- Covers the rear of a motor that sticks out of a robot arm's upper link.
- Datum: the link's rear face and the motor's axis; 0° points to the link's middle line.
- Motor: 32 mm across. The longer of two types stands out 71.8 mm.
- Its lead socket, at 0°, reaches 20.7 mm from the axis.
- The rear face has M3 threads at radius 19.2, at −45°, 45° and 180°.
- A second motor with the same cover lies 52 mm away, axis to axis. The link is 52 mm thick.
- Load: knocks from furniture and hands. A small vent is wanted in the side.
- Two in each arm, 4 a year.

Room is tight on both sides: the lead socket sets the smallest bore, and the neighbouring can sets the largest outside.

A 42 mm bore clears the socket by 0.3 mm. A 2 mm wall makes the outside 46 mm, so 6 mm stay between the two cans, and each lies within the link's thickness. The can is 76 mm long with a 3 mm end, which leaves 1.2 mm behind the longer motor. The shorter one uses the same can.

There is no room for a flange with screws. Three M3 rods run inside instead and come out through 3.4 mm holes in the end, where nuts draw the can home. The rods lie 0.3 mm inside the wall, so they also centre it.

It is turned from 6061-T6 bar, then drilled, with a 3 mm vent in its side.

The model, in CadQuery:

```python
"""Arm can."""

import math
import cadquery as cq

CLEARANCE = {3: 3.4}
CAN_D = 46
ARM_CAN = 76
TIE_ROD_R = 19.2


def polar(r, angle):
    return r * math.cos(math.radians(angle)), r * math.sin(math.radians(angle))


TIE_ROD_AT = [polar(TIE_ROD_R, a) for a in (-45, 45, 180)]
CAN_VENT = cq.Plane(origin=(0, 0, -40), xDir=(0, 0, 1), normal=(*polar(1, 125), 0))


def can_shape(length):
    """A motor's cover, open at z = 0; three tie rods, close inside its wall, centre it and draw it home."""
    outer, inner, floor, chamfer = CAN_D / 2, CAN_D / 2 - 2, 3, 0.6
    return (
        cq.Workplane("XZ")
        .polyline([
            (0, -length),
            (outer - chamfer, -length),
            (outer, chamfer - length),
            (outer, -chamfer),
            (outer - chamfer, 0),
            (inner + chamfer, 0),
            (inner, -chamfer),
            (inner, floor - length),
            (0, floor - length),
        ])
        .close()
        .revolve(360, (0, 0), (0, 1))
    )


def can_holes(length):
    return cq.Workplane("XY", origin=(0, 0, -length)).pushPoints(TIE_ROD_AT).circle(CLEARANCE[3] / 2).extrude(3)


vent = cq.Workplane(CAN_VENT).circle(3 / 2).extrude(CAN_D)

result = can_shape(ARM_CAN).cut(can_holes(ARM_CAN)).cut(vent)
```
